- Joins a robot's forearm to the hollow reducer that rolls it, and supports a drive shaft inside. 200 a year.
- Datum: the reducer's output face, z towards the wrist.
- Reducer: output 126 mm across, eight M8 threads on a 94 mm circle from 22.5 deg. Its grease must stay in, and be filled through an M10 x 1 port on this part's side.
- Forearm: root face at z 38, 140 mm across, spigot 72 x 5, sixteen 6.6 mm holes on a 124 mm circle from 11.25 deg.
- Drive shaft: 30 mm, in a 55 x 13 ball bearing from z 19 to 32, with a 30 x 47 x 7 lip seal on the reducer's side.
- Mastering gauge: 6 mm hole in the side at z 14 and 270 deg, in line with the elbow housing's hole when the roll axis stands at zero.
- Loads: bending up to 2,000 N m, twist up to 500 N m.

All its fits share one axis, so it is a turned ring, and C45 takes both screw circles in a small depth. It is 140 mm across, like the forearm's root, and 41 long.

A 3 mm lip centres it on the reducer. From that side follow an O-ring recess, the 47 mm seal bore, a 40 mm shoulder, the 55 mm bearing seat and the 72 mm register for the forearm.

The M8 heads must lie below the forearm's face, so they sit in counterbores 20 mm deep. Bending loads the worst of them with 2 x 2,000 / (8 x 0.047) = 10.6 kN, well under the 24 kN they are tightened to. The forearm's M6 screws get threads 14 mm deep, and see 2 x 2,000 / (16 x 0.062) = 4 kN.

The grease port runs in from the side and meets a 6 mm hole that opens inside the O-ring.

The model, in FreeCAD:

```python
"""Forearm adapter."""

import math
import FreeCAD as App
import Part
from FreeCAD import Vector

LEAD = 0.5  # lead-in chamfer
PRESS = 0.015
TUBE_SEAT = 55 - PRESS
ZERO_D, ZERO_DEPTH = 6, 8  # each joint is mastered by a gauge in two reamed holes, one in either link
CORD = 2
SQUEEZED = 0.8
RING_ROOM = SQUEEZED * CORD
POINT, JIG_POINT = 140, 118  # drill points, on the machines and in a jig
R4_CARRIER = 126
R4_FACE = -253
R4_CARRIER_BOLTS = 47
ZERO_4_Z = 14
ADAPTER_D, ADAPTER_FACE, ADAPTER_PILOT, ADAPTER_BOLTS, ADAPTER_PORT_Z = 140, -291, 72, 62, 8
ADAPTER_RING, ADAPTER_WAY, ADAPTER_SEAL, ADAPTER_BEARING = 70, 31, 9, 19  # O-ring, grease way, and where seal and bearing stand


def circle_of(level, radius, count, first=0):
    """Evenly spaced points on a bolt circle."""
    angles = [math.radians(first + 360 * k / count) for k in range(count)]
    return [Vector(radius * math.cos(a), radius * math.sin(a), level) for a in angles]


def turned(profile):
    """A profile (radius, level) revolved about z."""
    points = [Vector(r, 0, z) for r, z in profile]
    face = Part.Face(Part.makePolygon(points + points[:1]))
    return face.revolve(Vector(0, 0, 0), Vector(0, 0, 1), 360)


def hole(at, way, steps, tip=None):
    """A drilled hole whose mouth lies on a face that looks along way; steps are (diameter, down to depth)."""
    profile, depth = [(0, 0)], 0
    for d, end in steps:
        profile += [(d / 2, -depth), (d / 2, -end)]
        depth = end
    point = steps[-1][0] / 2 / math.tan(math.radians(tip / 2)) if tip else 0
    tool = turned(profile + [(0, -depth - point)])
    tool.Placement = App.Placement(at, App.Rotation(Vector(0, 0, 1), way))
    return tool


ADAPTER_L = R4_FACE - ADAPTER_FACE
START = -3

outer = [
    (ADAPTER_D / 2 - LEAD, START),
    (ADAPTER_D / 2, START + LEAD),
    (ADAPTER_D / 2, ADAPTER_L - LEAD),
    (ADAPTER_D / 2 - LEAD, ADAPTER_L),
]
ring = ADAPTER_RING / 2 + CORD
inner = [
    (R4_CARRIER / 2 + LEAD, START),
    (R4_CARRIER / 2, START + LEAD),
    (R4_CARRIER / 2, 0),
    (ring + LEAD, 0),
    (ring, LEAD),
    (ring, RING_ROOM),
    (23.5 + LEAD, RING_ROOM),
    (23.5, RING_ROOM + LEAD),
    (23.5, ADAPTER_SEAL),
    (20 + LEAD, ADAPTER_SEAL),
    (20, ADAPTER_SEAL + LEAD),
    (20, ADAPTER_BEARING - LEAD),
    (20 + LEAD, ADAPTER_BEARING),
    (TUBE_SEAT / 2, ADAPTER_BEARING),
    (TUBE_SEAT / 2, ADAPTER_L - 6 - LEAD),
    (TUBE_SEAT / 2 + LEAD, ADAPTER_L - 6),
    (ADAPTER_PILOT / 2, ADAPTER_L - 6),
    (ADAPTER_PILOT / 2, ADAPTER_L - LEAD),
    (ADAPTER_PILOT / 2 + LEAD, ADAPTER_L),
]
piece = turned(outer + inner[::-1])

# M8 screws, counterbored
drills = [hole(at, Vector(0, 0, 1), [(14, 20), (9, ADAPTER_L)])
          for at in circle_of(ADAPTER_L, R4_CARRIER_BOLTS, 8, 22.5)]

# M6 threads
drills += [hole(at, Vector(0, 0, 1), [(6, 14), (5, 17)], POINT)
           for at in circle_of(ADAPTER_L, ADAPTER_BOLTS, 16, 11.25)]

# A grease port, M10 x 1, and the way that it feeds
drills.append(hole(Vector(ADAPTER_D / 2, 0, ADAPTER_PORT_Z), Vector(1, 0, 0),
                   [(10, 12), (9, ADAPTER_D / 2 - ADAPTER_WAY + 1)], POINT))
drills.append(hole(Vector(ADAPTER_WAY, 0, RING_ROOM), Vector(0, 0, -1),
                   [(6, ADAPTER_PORT_Z - RING_ROOM)], JIG_POINT))

# Seat of the mastering gauge
drills.append(hole(Vector(0, -ADAPTER_D / 2, ZERO_4_Z), Vector(0, -1, 0),
                   [(ZERO_D, ZERO_DEPTH)], JIG_POINT))

result = piece.cut(drills)
Part.show(result)
```
